- Job: line up four upright plates in the hull of a small tracked robot, before the screws of floor and deck are tightened.
- Datum: the hull's middle plane. Everything is the same on both sides of it.
- Inner walls: 8 mm thick, from 53 to 61 mm. The part passes through both.
- Outer sides: inner faces at 122 mm. Each has a blind seat 10 mm deep for the part's end.
- All these holes are reamed to suit the part. There is material for up to 14 mm.
- From outside, an M5 screw passes the 6 mm left under each seat, through a 5.5 mm hole, and pulls the side onto the part's end with about 5 kN.
- Dry, inside a closed hull.
- 80 a year, two in each robot.

The part sets the line of all four plates and the spacing of the two outer sides, so it needs a straight outside and an exact length. The inner walls can slide along it until the screws of floor and deck hold them. Two inner faces at 122 mm and two seats of 10 mm make it 264 mm long.

I take drawn 6061 bar of 12 mm. Its outside is used as it comes, so the lathe only faces, chamfers and threads the ends. A stepped shaft would line the plates up no better and would need turning all over.

Each end has an M5 thread 12 mm deep, with 3.5 mm of metal round it. The 1 mm chamfers lead the bar through the two walls and into the seats of the two sides. They leave a 10 mm end face, which bears round the 5.5 mm screw hole: 5,000 N/55 mm² = 91 MPa, well within 6061-T6.

The part in build123d (millimetres):

```python
"""Cross tie."""

from build123d import *

PITCH = {2: 0.4, 2.5: 0.45, 3: 0.5, 4: 0.7, 5: 0.8, 6: 1, 8: 1.25, 10: 1.5}
HULL_Y = 138
SIDE_T = 16
TIE_D = 12
TIE_DEPTH = 10
Z = Vector(0, 0, 1)
CUT = Mode.SUBTRACT


def at(point, way=Z):
    """A place whose z points along way: out of a hole, or toward a screw's head."""
    return Location(Plane(origin=point, z_dir=way))


def spun(points, mode=Mode.ADD, frame=Pos()):
    """Revolves a half section of (diameter, z) points about z; a point's third value chamfers its corner."""
    corners = []
    for before, p, after in zip(points[-1:] + points, points, points[1:] + points[:1]):
        here = Vector(p[0] / 2, 0, p[1])
        corners += [here + (Vector(q[0] / 2, 0, q[1]) - here).normalized() * p[2] for q in (before, after)] if len(p) > 2 else [here]
    revolve(frame * Face(Wire.make_polygon(corners)), Axis.Z.located(frame), mode=mode)


def tap(places, size, depth):
    """Blind threads of that depth, with the core hole and drill point under them."""
    core, bottom = size - PITCH[size], -depth - 2 * PITCH[size]
    core = round(core, 1) if size != 2.5 else core
    with BuildPart(mode=Mode.PRIVATE) as hole:
        spun([(0, 0), (size, 0), (size, -depth), (core, -depth), (core, bottom), (0, bottom - 0.3 * core)])
    with Locations(*places):
        add(hole.part, mode=CUT)


TIE_END = HULL_Y - SIDE_T + TIE_DEPTH

with BuildPart() as tie:
    spun([(0, -TIE_END), (TIE_D, -TIE_END, 1), (TIE_D, TIE_END, 1), (0, TIE_END)])
    tap([at((0, 0, s * TIE_END), Z * s) for s in (-1, 1)], 5, 12)

result = tie.part
```
